Two robot links meet with toothed faces and have to be drawn together from outside, so that a technician can part them on site. This is one half of the clamp; 20,000 a year.

Zero is the tooth plane on the links' axis. Each link has a lip 94 mm across, 2.8 mm thick from the tooth plane at its edge and thicker inward at 15°, with an 87 mm neck behind. The links' shoulders stand 7 mm either side, and a 1.5 mm foam seal lies against each. A rubber ring is stretched round the outside and needs a 113 mm seat. The opposite half has two M5 threads, 51.7 mm either side of the axis, for low-head screws, head 8.5 × 3.5 mm, tightened to 4 N m. The teeth push the links apart with 3.3 kN at peak torque, and 107 N m tries to tilt them.

A wedge groove turns two tangential screws into axial force all round. Each M5 pulls about 4/(0.2 × 0.005) = 4 kN. With 15° flanks and some friction I expect about 20 kN on the teeth, against 3.3 kN from torque and 4 × 107/0.09 = 4.8 kN from tilt.

I turn a full ring from 6061-T6, drill it and slit it. The halves end 1.2 mm apart, so they pull up on the lips before they touch. The ring is 12 mm wide, which leaves 1 mm for each foam seal, squeezed by a third. The 88 mm bore clears the necks by 0.5 mm all round.

Room for the screws is tight. The holes are only 5.3 mm, so that 1.55 mm of metal stays between them and the groove. The heads sit 5.5 mm from the parting plane in pockets 9 mm wide. Such a pocket would just graze the groove and leave a ragged edge, so a small milled window opens it cleanly.

CAD program (CadQuery, mm):

```python
"""Large clamp half."""

import math
import cadquery as cq

r = 58
RING_T = 1.5
CLAMP_W, CLAMP_DEPTH, CLAMP_GAP, CLAMP_SCREW_DEPTH, CLAMP_HEAD_SEAT = 12, 14, 1.2, 6.3, 5.5
CLAMP_HOLE_D = 5.3
CLAMP_POCKET_W = 9
LIP_DEPTH = 11
LIP_H = 2.8
LIP_FLANK = 15
CLAMP_CHAMFER = 0.3
CLAMP_WINDOW_W, CLAMP_WINDOW_L = 4.5, 5.5


def tan(degrees):
    return math.tan(math.radians(degrees))


def clamp_section(r):
    bore, root, outer = r - CLAMP_DEPTH, r - LIP_DEPTH + 0.5, r - RING_T
    wide, narrow = (LIP_H + (r - LIP_DEPTH - x) * tan(LIP_FLANK) for x in (bore, root))
    half, c = CLAMP_W / 2, CLAMP_CHAMFER
    return [
        (bore, -half), (outer - c, -half), (outer, -half + c), (outer, half - c), (outer - c, half), (bore, half),
        (bore, wide), (root, narrow), (root, -narrow), (bore, -wide),
    ]


def clamp_pockets(r):
    return (
        cq.Workplane("XZ", origin=(0, CLAMP_HEAD_SEAT, 0))
        .pushPoints([(r, 0), (-r, 0)])
        .slot2D(2 * CLAMP_SCREW_DEPTH + CLAMP_POCKET_W, CLAMP_POCKET_W)
        .extrude(-r)
    )


def clamp_window(r):
    """Opens each screw head's pocket squarely into the wedge groove, which it would otherwise graze."""
    return (
        cq.Workplane("XY")
        .box(2 * r, CLAMP_WINDOW_L, CLAMP_WINDOW_W)
        .edges("|X")
        .fillet(2.1)
        .translate((0, CLAMP_HEAD_SEAT + CLAMP_WINDOW_L / 2, 0))
    )


ring = cq.Workplane("XZ").polyline(clamp_section(r)).close().revolve(360, (0, 0, 0), (0, 1, 0))
other_half = cq.Workplane("XZ", origin=(0, CLAMP_GAP / 2, 0)).rect(3 * r, 3 * r).extrude(2 * r)
screw_x = r - CLAMP_SCREW_DEPTH
screw_holes = cq.Workplane("XZ").pushPoints([(screw_x, 0), (-screw_x, 0)]).circle(CLAMP_HOLE_D / 2).extrude(-r)

half = (
    ring.cut(other_half)
    .cut(screw_holes)
    .cut(clamp_pockets(r))
    .cut(clamp_window(r))
)

result = half
```
